This is the sliding jaw of an air gripper; it carries the customer's finger and travels 3 mm outward. Sizes are in mm with the jaw closed, heights from the gripper's rear face, radii from its axis.

The anodised aluminium housing has a T-slot: floor at 27.975, 5.55 high, 11.9 wide, narrowing to 11 between radius 10 and 5. The neck opening is 7.03. These are sizes before anodising; that and the jaw's phosphate leave 0.02 of the guides' 0.05 play.

A T-shaped hook drives the jaw both ways, with up to 171 N square to its face. It slopes inward going up, 35° to the axis, its outer face, if extended down, at radius 9.74 at height 28. It is 5.6 wide and 1.5 thick, on a 3 wide web 1.8 deep, and enters from above at assembly. Closed, it stands from height 26.5 to 30.7, its end cut square at radius 9.5; it rises 4.5 to open the jaw.

A fixed cover starts at 35.5, notched 7.5 wide from radius 5.4.

Finger seat: height 40, radius 7–21, 7 h9 wide; 2 H9 cross slot, 2 deep; two M3, 8 apart. Finger load: 56 N, 20 above. Greased, dry; 6,000 a year.

Sliding wear and tipping govern this jaw. I mill it from C45 flat bar, harden the foot, neck and wedge, grind the guides and phosphate it to hold grease.

The foot is 11.4 mm wide and 5.5 mm high. Its toe runs in to radius 3.5 mm, under the cover, because a longer foot lowers the force on the housing's lips. The toe narrows to 10.4 mm to follow the slot.

The neck is 6.98 mm wide, the middle of 7 h9, so one ground width serves guide and finger seat. Reliefs 0.8 mm high at its root let the wheel run out.

The oblique slot is 1.6 mm by 6.2 mm for the hook, with 1.5 mm lips for it to pull on. Its upper end flares at 20° a side to catch the hook. A nose up to 35.3 mm carries the top of the slope and passes 0.2 mm under the cover.

CAD program (FreeCAD, mm):

```python
"""Jaw."""

import FreeCAD as App
import Part
from FreeCAD import Vector
from math import radians, tan

edge_break = 0.3
lead_angle = 20  # a side, of the slots' flared mouth
jaw_inner, jaw_l, jaw_w, jaw_z, jaw_top = 7, 14, 7, 28, 40
jaw_outer, jaw_mid = jaw_inner + jaw_l, jaw_inner + jaw_l / 2
neck_w = jaw_w - 0.02  # the middle of h9
foot_w = 11.4
foot_h = 5.5
heel_corner = 1.8
foot_top = jaw_z + foot_h
key_w, key_depth, pad_chamfer, pad_corner = 2, 2, 0.5, 0.8
finger_thread, finger_pitch = 3, 8
finger_thread_depth, finger_drill_depth = 6, 7
nose_r, nose_w, nose_top = 5.3, 5.6, 35.3
relief_z, relief_h, relief_depth = foot_top + 0.1, 0.8, 0.45  # run-out for the wheel that grinds the neck
toe_r, toe_w, flare_r = 3.5, 10.4, 10  # the toe holds the finger's moment, 1.4 wide under each lip
wedge_angle, wedge_r = 35, 9.8  # the slope, from the axis, and its radius at the jaw's underside
hook_t = 1.5
lip_t = 1.5
wedge_play = 0.05
hook_slot_w, web_slot_w = 6.2, 3.4
mouth_from = 6.3  # from this far up the slope both slots flare, by 0.55 a side at the toe's top
pitch = {2.5: 0.45, 3: 0.5, 4: 0.7, 5: 0.8}
sink = {2.5: 2.8, 3: 3.5, 4: 4.5, 5: 6}
tap_drill = {d: round(d - p, 2) for d, p in pitch.items()}
drill_point = 140


def point_l(d):
    """Length of a drill's point."""
    return d / 2 / tan(radians(drill_point / 2))


def slope_plane():
    """The wedge's working face for the jaw on +X: its x runs down the slope, its z into the jaw."""
    return App.Placement(Vector(wedge_r, 0, jaw_z), App.Rotation(Vector(0, 1, 0), 90 - wedge_angle))


def turned(*outline):
    """The half section of a round piece, from (radius, Z) corners."""
    points = [Vector(r, 0, z) for r, z in outline]
    return Part.Face(Part.makePolygon(points + points[:1]))


def tapped_hole(d, thread_depth, drill_depth):
    """What a blind tapped hole takes away, from Z = 0 downward."""
    core = tap_drill[d] / 2
    section = turned((0, 0), (sink[d] / 2, 0), (d / 2, (d - sink[d]) / 2), (d / 2, -thread_depth), (core, -thread_depth),
                     (core, -drill_depth), (0, -drill_depth - point_l(2 * core)))
    return section.revolve(Vector(0, 0, 0), Vector(0, 0, 1), 360)


def both_sides(half):
    return [(x, -y) for x, y in half] + half[::-1]


def prism(outline, z, h):
    """An upright prism on (x, y) corners, from z up by h."""
    points = [Vector(x, y, z) for x, y in outline]
    return Part.Face(Part.makePolygon(points + points[:1])).extrude(Vector(0, 0, h))


def upright_edges(shape):
    return [e for e in shape.Edges if e.BoundBox.ZLength > 1]


def foot_outline():
    """Corners of the jaw's foot on its +Y side, from the toe outward."""
    return [(toe_r, toe_w / 2), (flare_r, foot_w / 2), (jaw_outer, foot_w / 2)]


def flared_slot(width, reach):
    """Corners of a slot along the slope on its +Y side, from reach above the jaw's underside, where it flares, to reach below."""
    return [(-reach, width / 2 + (reach - mouth_from) * tan(radians(lead_angle))), (-mouth_from, width / 2), (reach, width / 2)]


finger_hole = tapped_hole(finger_thread, finger_thread_depth, finger_drill_depth)
slot_h = hook_t + 2 * wedge_play

# Foot with a rounded heel; all edges of its underside and the top edge of the toe's end are broken
foot = prism(both_sides(foot_outline()), jaw_z, foot_h)
foot = foot.makeFillet(heel_corner, [e for e in upright_edges(foot) if e.CenterOfMass.x > jaw_outer - 0.01])
underside = [e for e in foot.Edges if e.CenterOfMass.z < jaw_z + 0.01]
toe_edge = [e for e in foot.Edges if e.CenterOfMass.z > foot_top - 0.01 and e.CenterOfMass.x < toe_r + 0.01]
foot = foot.makeChamfer(edge_break, underside + toe_edge)

# Neck and finger seat, and the nose that passes under the cover
neck = Part.makeBox(jaw_l, neck_w, jaw_top - foot_top, Vector(jaw_inner, -neck_w / 2, foot_top))
neck = neck.makeFillet(pad_corner, upright_edges(neck))
nose = prism(both_sides([(nose_r, nose_w / 2), (jaw_inner, neck_w / 2), (jaw_mid, neck_w / 2)]), foot_top, nose_top - foot_top)
jaw = foot.multiFuse([neck, nose]).removeSplitter()

# Grinding reliefs
relief_y = jaw_w / 2 - relief_depth
for y in (-foot_w / 2, relief_y):
    jaw = jaw.cut(Part.makeBox(2 * jaw_l, foot_w / 2 - relief_y, relief_h, Vector(jaw_mid - jaw_l, y, relief_z)))

# Cross slot that locates the finger
jaw = jaw.cut(Part.makeBox(key_w, foot_w, key_depth, Vector(jaw_mid - key_w / 2, -foot_w / 2, jaw_top - key_depth)))
jaw = jaw.makeChamfer(pad_chamfer, [e for e in jaw.Edges if e.CenterOfMass.z > jaw_top - 0.01])
for x in (jaw_mid - finger_pitch / 2, jaw_mid + finger_pitch / 2):
    jaw = jaw.cut(finger_hole.translated(Vector(x, 0, jaw_top)))

# Oblique T-slot with a flared mouth for the hook, and the sloping face of its lips
hook_slot = prism(both_sides(flared_slot(hook_slot_w, jaw_l)), -slot_h, slot_h)
web_slot = prism(both_sides(flared_slot(web_slot_w, jaw_l)), -slot_h - lip_t, lip_t)
below_lips = Part.makeBox(80, 80, 40, Vector(-40, -40, -slot_h - lip_t - 40))
for tool in (hook_slot, web_slot, below_lips):
    jaw = jaw.cut(tool.transformed(slope_plane().toMatrix()))

result = jaw.removeSplitter()
Part.show(result)
```
